- Lower half of a survey drone's fuselage; 60 a year.
- Datum: x from the centreline, y aft, z up from the seam with the upper half (z = 0).
- Outer half width and depth: 84 and 72 mm at the nose joint (y = -527), 107 and 101 at y = -20, 70 and 62 at the tail joint (y = 646). Nose and tail cone lap 10 mm inside.
- Payload tray: a rim of 112.6 x 158.6 mm enters at y = 45, with M4 screws at y = -51 and 141.
- Motor controller: a raised frame of 52 x 102 mm enters at y = 440.
- Front legs: M4 screws at x = ±12, y = -318 and -292. Landing puts 545 N there, between a pad outside and a block inside.
- Rear leg: M4 screws at x = ±19, y = 550 and 594, and a 7 mm antenna at y = 572.
- Range sensor, 24 mm, at y = 240.
- Rain, full sun, -10 to +40 °C.

This is a long open trough with no undercuts, so I form it in one piece from ASA, which stands sun and rain. At 60 a year one forming tool is enough. The tool is the inside shape, so the faces that blocks and frames are bonded to come out true.

- **Wall:** 1.3 mm. The pad and block clamp it and carry the landing load, so the sheet does not have to bridge it.
- **Release:** the flanks lean in by 0.04 mm per mm of depth, which lets the shell off its tool.
- **Openings:** routed after forming. The bay is 114 x 160 mm, 0.7 mm clear of the tray's rim all round. The controller's opening is 52.6 x 102.6 mm, 0.3 mm clear.
- **Holes:** 5 mm for the M4 screws, 9 mm for the antenna and 24.2 mm for the sensor.
- **Edges:** each stops 0.09 mm short of its seam, so that neighbouring pieces close without rubbing.

CAD program (build123d, mm):

```python
"""Lower shell."""

import functools
import math
from build123d import *

CUT, KEEP = Mode.SUBTRACT, Mode.INTERSECT
UP, DOWN = 1, -1
TRIM = 0.09  # a formed edge stops so far short of its seam
DRAFT = 0.05  # half the slope of the forming tool's sides past the rim
PLINTH = 6  # how far a forming tool runs on below the rim
NOSE, NOSE_SEAM, TAIL_SEAM, TAIL_END = -655, -527, 646, 964
GIRTHS = [  # station, half width, depth below and height above the datum
    (NOSE, 0, 0, 0), (-640, 33, 28, 25), (-600, 60, 51, 46), (NOSE_SEAM, 84, 72, 66), (-430, 97, 87, 81),
    (-310, 104, 96, 91), (-170, 107, 100, 96), (-20, 107, 101, 96), (150, 103, 98, 92), (320, 95, 90, 84),
    (480, 85, 78, 74), (TAIL_SEAM, 70, 62, 62), (810, 50, 46, 46), (TAIL_END, 28, 28, 28)]
FULL_TOP, FULL_BELLY, FLANK_LEAN = 2.2, 2.6, 0.04
SHELL = 1.3
BAY_Y = 45
BAY_HOLE = (114, 160, 8)
BAY_SCREW = 96
RANGER_Y, RANGER_D = 240, 24  # landing range sensor
COOLER_Y = 440
COOLER_HOLE = (52.6, 102.6, 6.3)
BOW_Y = -305
BOW_BOLTS = (12, 13)
FIN_Y = 572
FIN_BOLTS = (19, 22)
sin, cos, tan = (lambda a, f=f: f(math.radians(a)) for f in (math.sin, math.cos, math.tan))


def rod(d, a, b):
    way = Vector(b) - Vector(a)
    return Solid.make_cylinder(d / 2, way.length, Plane(origin=a, z_dir=way))


def block(x0, x1, y0, y1, z0, z1):
    return Solid.make_box(x1 - x0, y1 - y0, z1 - z0, Plane(origin=(x0, y0, z0)))


def column(width, length, radius, z0, z1, at=(0, 0)):
    with BuildPart() as part:
        with BuildSketch(Plane.XY.offset(z0)), Locations(at):
            RectangleRounded(width, length, radius)
        extrude(amount=z1 - z0)
    return part.part


def lines(*points):
    return [Edge.make_line(a, b) for a, b in zip(points, points[1:])]


LINES = Edge.make_spline([row[1:] for row in GIRTHS], parameters=[math.sqrt(row[0] - NOSE) for row in GIRTHS]).geom_adaptor()


def girth(y, inset=0.0):
    """Half width, depth and height at a station, so far inside the skin."""
    sizes = lambda s: Vector(LINES.Value(math.sqrt(s - NOSE)))
    return [v - inset * math.hypot(1, slope) for v, slope in zip(sizes(y), (sizes(y + 0.05) - sizes(y - 0.05)) * 10)]


def skin_point(y, angle, inset=0.0):
    """Angle 0 is the flank at +x, 90 the spine, -90 the keel."""
    half, depth, height = girth(y, inset)
    fade = min(1, (TAIL_END + 20 - y) / 200)  # the tail cone ends round
    full, high = (FULL_TOP, height) if sin(angle) >= 0 else (FULL_BELLY, depth)
    full = 2 + (full - 2) * fade * (2 - fade)
    reach = (abs(cos(angle)) ** full + abs(sin(angle)) ** full) ** (-1 / full)
    z = high * sin(angle) * reach
    return Vector((half - FLANK_LEAN * abs(z)) * cos(angle) * reach, y, z)


def girth_wire(y, inset=0.0, side=0, drop=0.0):
    arcs = [Edge.make_spline([skin_point(y, s * 9 * k, inset) for k in range(21)], parameters=list(range(21))) for s in ([side] if side else [UP, DOWN])]
    if not side:
        return Wire(arcs)
    right, left = arcs[0] @ 0, arcs[0] @ 1
    skirt = [p + Vector(math.copysign(2 * DRAFT * drop, p.X), 0, -side * drop) for p in (left, right)] if drop else []
    return Wire([*arcs, *lines(left, *skirt, right)])


@functools.cache
def hull(y0, y1, inset=0.0, side=0, drop=0.0):
    """The fuselage between two stations; side gives the half above or below the datum, which runs on by drop."""
    t0, t1 = math.sqrt(y0 - NOSE), math.sqrt(y1 - NOSE)
    count = max(3, round((t1 - t0) * 1.1))
    return Solid.make_loft([girth_wire(NOSE + (t0 + (t1 - t0) * k / count) ** 2, inset, side, drop) for k in range(count + 1)])


BOW_HOLES = [(sx * BOW_BOLTS[0], BOW_Y + sy * BOW_BOLTS[1]) for sx in (1, -1) for sy in (1, -1)]
FIN_SEATS = [(x, y, round(-girth(y)[1]) - 4) for x in (FIN_BOLTS[0], -FIN_BOLTS[0]) for y in (FIN_Y - FIN_BOLTS[1], FIN_Y + FIN_BOLTS[1])]  # under the screws' heads
BAY_SEATS = [(0, y, round(-girth(y)[1]) - 4) for y in (BAY_Y - BAY_SCREW, BAY_Y + BAY_SCREW)]


def trimmed(x0, x1, y0, y1, side):
    return block(x0 + TRIM, x1 - TRIM, y0 + TRIM, y1 - TRIM, *sorted((side * TRIM, side * 150)))


def belly_holes():
    """Diameter and place"""
    return [*((5, *p) for p in BOW_HOLES), *((5, x, y) for x, y, _ in FIN_SEATS + BAY_SEATS), (9, 0, FIN_Y), (RANGER_D + 0.2, 0, RANGER_Y)]


with BuildPart() as part:
    add(hull(NOSE_SEAM, TAIL_SEAM, 0, DOWN))
    add(trimmed(-150, 150, NOSE_SEAM, TAIL_SEAM, DOWN), mode=KEEP)
    add(hull(NOSE_SEAM - 5, TAIL_SEAM + 5, SHELL, DOWN, PLINTH), mode=CUT)
    add([column(*BAY_HOLE, -150, -10, (0, BAY_Y)), column(*COOLER_HOLE, -150, -10, (0, COOLER_Y))], mode=CUT)
    add([rod(d, (x, y, -150), (x, y, -10)) for d, x, y in belly_holes()], mode=CUT)

result = part.part
```
